- Carries hoses and air valves on top of a robot's elbow, and moves with it. 1,500 a year.
- Datum: centre of the four threads in the elbow's top pad; x forward, y left, mm.
- Pad: four M8 threads on 100 (x) × 70 (y); only 112 wide.
- Valve block, 3.2 kg: foot 216 × 70, centred at (60, 88), M8 screws 95 before and behind.
- Conduit clamp: foot 44 × 108, centred at (−55, −135), M8 screws at y ±42 from there.
- Hose rail: steel tube, 22 across, 1,350 long, running fore and aft at y −62, permanently joined.
- From x 86 to 139, a fixed ring reaches to 1 below the pad's plane.
- Weld spatter, and hoses that tug as the arm swings.

The ring leaves only 1 mm below, so nothing may be bent down or ribbed there. Behind the ring an edge could be bent down, but a flat plate saves that work. Across the rail, its thickness then has to give all the stiffness.

I take 8 mm S235. It overhangs the narrow pad by 139 mm on the clamp's side, and 8 mm also gives M8 a full diameter of thread, so clamp and valve block need no nuts below. Mild steel lets the rail be welded straight on, which aluminium would not.

The outline is a plain rectangle that supports both feet: x −95 to 170 and y −195 to 128, at most 18 mm past them. Corners are rounded to 12 mm, because hoses rub there.

It is laser-cut with its four 9 mm holes, brushed at the edges, then tapped. Paint follows after the rail is welded.

CAD program (build123d, mm):

```python
"""Dress plate."""

import math
from collections import namedtuple
from build123d import *

LEAD = 0.8
PITCHES = {5: 0.8, 6: 1, 8: 1.25, 10: 1.5, 12: 1.75, 16: 2, 20: 2.5}
CLEAR = {5: 5.5, 6: 6.6, 8: 9, 10: 11, 12: 13.5, 16: 17.5, 20: 22}
REAM_STOCK = 0.3
Seat = namedtuple("Seat", "place d height core boss mouth", defaults=(0, 0, 0))
Flat = namedtuple("Flat", "place length width height walled", defaults=(False,))  # walled: it ends at the foot of a wall
Holes = namedtuple("Holes", "place points d depth kind sink fine", defaults=("drill", (0, 0), 0))


def facing(x_dir, z_dir):
    return lambda x=0, y=0, z=0: Plane((x, y, z), x_dir, z_dir).location


up = facing((1, 0, 0), (0, 0, 1))


def grid(length, width):
    return [(a * length / 2, b * width / 2) for a in (-1, 1) for b in (-1, 1)]


def oblong(u0, u1, v0, v1, r=0):
    return [(u0, v0, r), (u1, v0, r), (u1, v1, r), (u0, v1, r)]


def corners(points):
    """Start, middle, end and centre of the arc at each corner (u, v, radius) of an outline, anticlockwise."""
    if sum(a[0] * b[1] - a[1] * b[0] for a, b in zip(points, points[1:] + points[:1])) < 0:
        points = points[::-1]
    arcs = []
    for before, (u, v, r), after in zip(points[-1:] + points, points, points[1:] + points[:1]):
        at = Vector(u, v)
        a, b = (Vector(*before[:2]) - at).normalized(), (Vector(*after[:2]) - at).normalized()
        half, inward = math.acos(a.dot(b)) / 2, (a + b).normalized()
        centre = at + inward * (r / math.sin(half))
        arcs.append((at + a * (r / math.tan(half)), centre - inward * r, at + b * (r / math.tan(half)), centre))
    return arcs


def outline(points):
    arcs, edges = corners(points), []
    for (start, middle, end, _), following in zip(arcs, arcs[1:] + arcs[:1]):
        if (end - start).length > 1e-6:
            edges.append(Edge.make_three_point_arc(start, middle, end))
        if (following[0] - end).length > 1e-6:
            edges.append(Edge.make_line(end, following[0]))
    return Face(Wire(edges))


def disc(r, u=0, v=0):
    return Face(Wire.make_circle(r, Plane((u, v, 0))))


def block(x0, x1, y0, y1, z0, z1):
    return Solid.make_box(x1 - x0, y1 - y0, z1 - z0, Plane((x0, y0, z0)))


def half_section(points):
    """A face in the x-z plane from corners (radius, z), each with its rounding if it has one."""
    return Plane.XZ * outline([(*p, 0)[:3] for p in points])


def spun(points):
    return Solid.revolve(half_section(points), 360, Axis.Z)


def pitch_of(holes):
    return holes.fine or PITCHES.get(holes.d, 0)


def drill_depth(holes):
    return holes.depth + {"tap": 3 * pitch_of(holes), "ream": 0.6, "drill": 0}[holes.kind]


def cutters(table):
    """The room of each seat, flat and hole of a table."""
    out = []
    for cut in table:
        if isinstance(cut, Flat):
            out.append(cut.place * block(-cut.length / 2, cut.length / 2, -cut.width / 2, cut.width / 2, 0, cut.height))
        elif isinstance(cut, Seat):
            r, b, m, h = cut.d / 2, cut.boss / 2, cut.mouth, cut.height
            wall = [(r, 0), (r, m - LEAD), (r + LEAD, m), (r + LEAD, h)] if m and not b else [(r, 0), (r, h)]
            island = [(b - LEAD, h), (b - LEAD, m), (b, m - LEAD), (b, 0)] if m and b else [(b, h), (b, 0)]
            out.append(cut.place * spun(wall + island))
        else:
            r, deep, (sink_d, sunk) = cut.d / 2, drill_depth(cut), cut.sink
            core = r - {"tap": pitch_of(cut), "ream": REAM_STOCK, "drill": 0}[cut.kind] / 2
            mouth = [(0, 0.5), (sink_d / 2, 0.5), (sink_d / 2, -sunk), (r, -sunk)] if sunk else [(0, 0.5), (r, 0.5)]
            sized = [(r, -cut.depth), (core, -cut.depth)] if cut.kind != "drill" else []
            hole = spun(mouth + sized + [(core, -deep), (0, -deep - 0.6 * core)])
            out += [cut.place * Pos(*point) * hole for point in cut.points]
    return out


CONDUIT_BOLTS = [(0, -42), (0, 42)]
DRESS_BOLTS = grid(100, 70)
Plate = namedtuple("Plate", "thickness shape holes windows taps", defaults=((), (), ()))
DRESS_CLAMP = (-55, -135)
VALVE_AT = (60, 88)
VALVE_BOLTS = [(-95, 0), (95, 0)]
DRESS_PLATE = Plate(8, oblong(-95, 170, -195, 128, 12), [(CLEAR[8], DRESS_BOLTS)],
                    taps=[Holes(up(*DRESS_CLAMP, 8), CONDUIT_BOLTS, 8, 11, "tap"), Holes(up(*VALVE_AT, 8), VALVE_BOLTS, 8, 11, "tap")])
plate = DRESS_PLATE

with BuildPart() as part:
    with BuildSketch():
        add(outline(plate.shape) if isinstance(plate.shape, list) else disc(plate.shape / 2))
        for window in plate.windows:
            add(outline(window), mode=Mode.SUBTRACT)
        for d, points in plate.holes:
            with Locations(*points):
                Circle(d / 2, mode=Mode.SUBTRACT)
    extrude(amount=plate.thickness)
    if plate.taps:
        add(cutters(plate.taps), mode=Mode.SUBTRACT)

result = part.part
```
